This piece holds the right side of a 2.5-inch drive in its carrier and runs along the bay wall. It also ties the carrier's front together from behind. Datum: middle of the carrier's face; x right, y inward, z up.

The drive's side lies at x 35.05 at most, from y 32.15 to 132.6, with M3 countersunk screws at y 42 and 118.6, z -4.2; heads must be flush. The bay's wall is at x 38 and its floor at z -8.2.

The front housing, with a shield sheet on it, ends at y 22.1. Its screws, 2.2 mm, sit at (x, z) 32.7, 0 and -12.1, 3.4. Its corner hooks have barbs at x 34.75, y 23. Above z 6.1 and below z -6.1, housing and sheet leave a notch from x 9.8 to 14, with its floor at y 18.2, for a tab that locates the rail; at the same heights the housing ends at y 19.2 between x 33.3 and the hooks. The left rail's arm fills the space left of x -19, and from there to x -9.4 the space up to y 24.3. Cooling air comes through the sheet between x -8.9 and 30.5, z ±5.8, and must not be blocked. A label of 12.5 × 5 mm goes on the outside. About 23 N acts along the rail in plugging. V-0; 200,000 a year.

The space between drive and wall is 2.95 mm, and a flush M3 head takes 1.55 of it. I make the rail 2.8 thick in PBT-GF30 V0, injection moulded with the parting at its inner face, so that the drive holes lie along the pull.

Nothing but the drive screws needs height behind the cross arm, so there the rail runs from z -7.8 to 2.0. A slit under its upper edge leaves a sprung bow 36 mm long, which rises to 3.8; under a roof at 8.2 or more it touches nothing.

The long cross arm is 4.6 mm deep at the rail. One opening of 39.4 × 11.6 mm goes through it, as large as the field of air holes in front. Beyond that the arm steps back behind the left one, and one screw clamps both. Ledges at the corners catch the housing's hooks by 0.4 mm and hold the rail until the screws are in. The label has a recess of 13 × 5.4 mm, 0.4 deep.

CAD program (FreeCAD, mm):

```python
"""Right rail."""

import FreeCAD as App
import Part
from FreeCAD import Vector
from math import asin, cos, radians, sin, tan

DRAFT = 0.5
PLAY = 0.1
EDGE = 0.4
BEVEL = 0.3
SLOPE = tan(radians(DRAFT))
RAIL_IN, HOLE_Y, HOLE_PITCH, HOLE_Z = 35.1, 42, 76.6, -4.2
HOLE_D, SINK_D = 3.2, 6.3  # countersinks to ISO 15065, for M3 screws to ISO 7046
HOLES = [(HOLE_Y, HOLE_Z), (HOLE_Y + HOLE_PITCH, HOLE_Z)]
WIDTH, HEIGHT, DEPTH, BACK_Y = 74, 15, 18.2, 22
AIR_H = 11.6
HOOK_X = 35.35
HOOK_Y = 23
BARB = 0.6
HOOK_GRIP = 0.4
SCREWS = [(-30.3, -3.4), (-12.1, 3.4), (32.7, 0)]
CLEAR_D = 2.4
WALL = 1.2
SHEET = 0.1
AIR_WAY = (-8.9, 30.5)
GAP_Z = 6.1
RAIL_OUT, RAIL_LOW, RAIL_END, RAIL_Y, RIGHT_TOP, RIM = 37.9, -7.8, 134.8, 24.3, 2, 1.3
LEFT_TOP = 6.4  # the left rail's top; here it only sets the height of the pocket between the gussets
ROOF, SILL = LEFT_TOP - RIM, RAIL_LOW + RIM
TIP, TIP_TAPER, SHOULDER_Y = 1.3, 0.5, 33.2
ARM_Y, ARM_BACK, GUSSET_X, GUSSET_Y = BACK_Y + SHEET, 26.7, 32.2, 32
TAB = (9.8, 14)
TAB_Y = DEPTH + PLAY
TONGUE_X = 33.6
TONGUE_Y = 21.4
NOTCH_X, NOTCH_Y = HOOK_X - BARB - PLAY, HOOK_Y - PLAY / 2
LAP, LAP_SLANT = (-19, -10.3), 0.9  # the left arm lies in front of the right one
LAP_Y = RAIL_Y - (LAP[1] - LAP[0]) * SLOPE
BOW, BOW_RISE, BOW_T = (37.5, 73.5), 1.8, 1
LABEL_Y, LABEL_Z, LABEL, LABEL_DEPTH = 54.5, -3.1, (13, 5.4), 0.4
RIGHT_CORE = (31.7, 33.5)
RIGHT_CORE_Z = 3.8
CORE_SLOT = 3.2
KEEPER_Y = 133


def core(span, high, floor, mouth, z=0):
    """A drafted pocket along y; its sizes hold at the floor."""
    a, b, depth = (span[1] - span[0]) / 2 - EDGE, high / 2 - EDGE, floor - mouth

    def outline(radius, height):
        """A rectangle with corners of the given radius, about fixed corner centres."""
        arcs = [
            Part.makeCircle(radius, Vector(x, y, height), Vector(0, 0, 1), angle, angle + 90)
            for x, y, angle in ((a, b, 0), (-a, b, 90), (-a, -b, 180), (a, -b, 270))
        ]
        edges = []
        for arc, following in zip(arcs, arcs[1:] + arcs[:1]):
            edges += [arc, Part.makeLine(arc.Vertexes[-1].Point, following.Vertexes[0].Point)]
        return Part.Wire(edges)

    pocket = Part.makeLoft([outline(EDGE, 0), outline(EDGE + depth * SLOPE, depth)], True, True)
    pocket.Placement = App.Placement(Vector(sum(span) / 2, floor, z), App.Rotation(Vector(1, 0, 0), 90))
    return pocket


def arm_back(x):
    """The rear face of a cross arm, drafted from its rail; x counts toward that rail."""
    return ARM_BACK - (GUSSET_X - x) * SLOPE


def rail(top, arm_end, tip):
    """Outline, bow, cross arm with tab and snap tongue, gussets and holes."""
    high, fall, tongue = HEIGHT / 2, (SHOULDER_Y - TAB_Y) * SLOPE, HOOK_X - BARB + HOOK_GRIP
    plan = [*arm_end, (TAB[0], ARM_Y), (TAB[0] + PLAY, TAB_Y), (TAB[1] - PLAY, TAB_Y), (TAB[1], ARM_Y),
            (TONGUE_X, ARM_Y), (TONGUE_X, TONGUE_Y), (NOTCH_X, TONGUE_Y), (tongue, NOTCH_Y - BARB), (tongue, NOTCH_Y), (NOTCH_X, NOTCH_Y),
            (NOTCH_X, RAIL_Y), (RAIL_OUT - TIP, RAIL_Y), (RAIL_OUT, RAIL_Y + TIP / 2), (RAIL_OUT, KEEPER_Y), (RAIL_OUT - TIP_TAPER, RAIL_END),
            *tip, (RAIL_IN, GUSSET_Y), (GUSSET_X, ARM_BACK)]  # the gusset ends short of the longest drive
    side = [
        (BOW[1], top),
        (RAIL_END - TIP, top),
        (RAIL_END, top - TIP / 2),
        (RAIL_END, RAIL_LOW + TIP),
        (RAIL_END - TIP, RAIL_LOW),
        (SHOULDER_Y, RAIL_LOW),
        (TAB_Y, RAIL_LOW + fall),
        (TAB_Y, high - fall),
        (SHOULDER_Y, high),
        (BOW[0] - 1, top),
        (BOW[0], top),
    ]
    bow = Part.Arc(
        Vector(-RAIL_OUT, BOW[0], top),
        Vector(-RAIL_OUT, sum(BOW) / 2, top + BOW_RISE),
        Vector(-RAIL_OUT, BOW[1], top),
    ).toShape()
    lines = Part.makePolygon([Vector(-RAIL_OUT, y, z) for y, z in side])
    part = Part.Face(Part.Wire([bow, *lines.Edges])).extrude(Vector(2 * RAIL_OUT, 0, 0))
    outline = Part.makePolygon([Vector(x, y, -HEIGHT) for x, y in [*plan, plan[0]]])
    part = part.common(Part.Face(outline).extrude(Vector(0, 0, 2 * HEIGHT)))

    outside = max(part.Faces, key=lambda face: face.CenterOfMass.x)
    part = part.makeFillet(BEVEL, [edge for edge in outside.Edges if edge.BoundBox.YLength > BEVEL])
    gap = GAP_Z + PLAY
    part = part.cut(Part.makeBox(2 * WIDTH, ARM_Y - TAB_Y, 2 * gap, Vector(-WIDTH, TAB_Y, -gap)))

    # the pocket between the gussets narrows toward the rail
    flare = (RAIL_IN - GUSSET_X) * SLOPE
    sections = []
    for x, y1, y2, z1, z2 in (
        (GUSSET_X, ARM_BACK, GUSSET_Y + 2 * flare, SILL - flare, ROOF + flare),
        (RAIL_IN, ARM_BACK + flare, GUSSET_Y + flare, SILL, ROOF),
    ):
        corners = [(y1, z1), (y2, z1), (y2, z2), (y1, z2), (y1, z1)]
        sections.append(Part.makePolygon([Vector(x, y, z) for y, z in corners]))
    part = part.cut(Part.makeLoft(sections, True, True))

    for y, z in HOLES:
        start, inward = Vector(RAIL_OUT, y, z), Vector(-1, 0, 0)
        part = part.cut(Part.makeCylinder(HOLE_D / 2, RAIL_OUT - GUSSET_X, start, inward))
        part = part.cut(Part.makeCone(SINK_D / 2, HOLE_D / 2, (SINK_D - HOLE_D) / 2, start, inward))
    for x, z in SCREWS:
        part = part.cut(Part.makeCylinder(CLEAR_D / 2, ARM_BACK + PLAY - ARM_Y, Vector(x, ARM_Y, z), Vector(0, 1, 0)))
    return part


def bow_slit(top):
    """The slit under the rail's bow: it frees the bow along its length, so that it can spring."""
    middle, half, low, t = sum(BOW) / 2, (BOW[1] - BOW[0]) / 2, top - 1.5 * BOW_T, BOW_T / 2
    radius = half**2 / (2 * BOW_RISE) + BOW_RISE / 2
    lean = asin(half / radius)

    def at(r, angle):
        """A point at radius r about the bow's centre; the angle counts from the top."""
        return Vector(-RAIL_OUT, middle + r * sin(angle), low + BOW_RISE - radius + r * cos(angle))

    left = Vector(-RAIL_OUT, BOW[0] - t * cos(lean), low - t * sin(lean))
    right = Vector(-RAIL_OUT, BOW[1] + t * cos(lean), low - t * sin(lean))
    arcs = [
        Part.Arc(at(radius - t, -lean), left, at(radius + t, -lean)),
        Part.Arc(at(radius + t, -lean), at(radius + t, 0), at(radius + t, lean)),
        Part.Arc(at(radius + t, lean), right, at(radius - t, lean)),
        Part.Arc(at(radius - t, lean), at(radius - t, 0), at(radius - t, -lean)),
    ]
    return Part.Face(Part.Wire([arc.toShape() for arc in arcs])).extrude(Vector(2 * RAIL_OUT, 0, 0))


end = LAP[0] - LAP_SLANT + PLAY
right = rail(
    RIGHT_TOP,
    [(end, arm_back(end)), (LAP[0] + PLAY, RAIL_Y), (LAP[1] + PLAY, LAP_Y), (LAP[1] + LAP_SLANT + PLAY, ARM_Y)],
    [(RAIL_IN, RAIL_END)],
)
right = right.cut(core(AIR_WAY, AIR_H, ARM_BACK, ARM_Y)).cut(bow_slit(RIGHT_TOP))
for s in (1, -1):
    right = right.cut(core(RIGHT_CORE, CORE_SLOT, ARM_BACK - WALL, ARM_Y, s * RIGHT_CORE_Z))
label = Part.makeBox(
    LABEL_DEPTH, *LABEL, Vector(RAIL_OUT - LABEL_DEPTH, LABEL_Y - LABEL[0] / 2, LABEL_Z - LABEL[1] / 2)
)
label = label.makeFillet(EDGE, [edge for edge in label.Edges if edge.BoundBox.XLength > LABEL_DEPTH / 2])
right = right.cut(label)

result = right.removeSplitter()
Part.show(result)
```
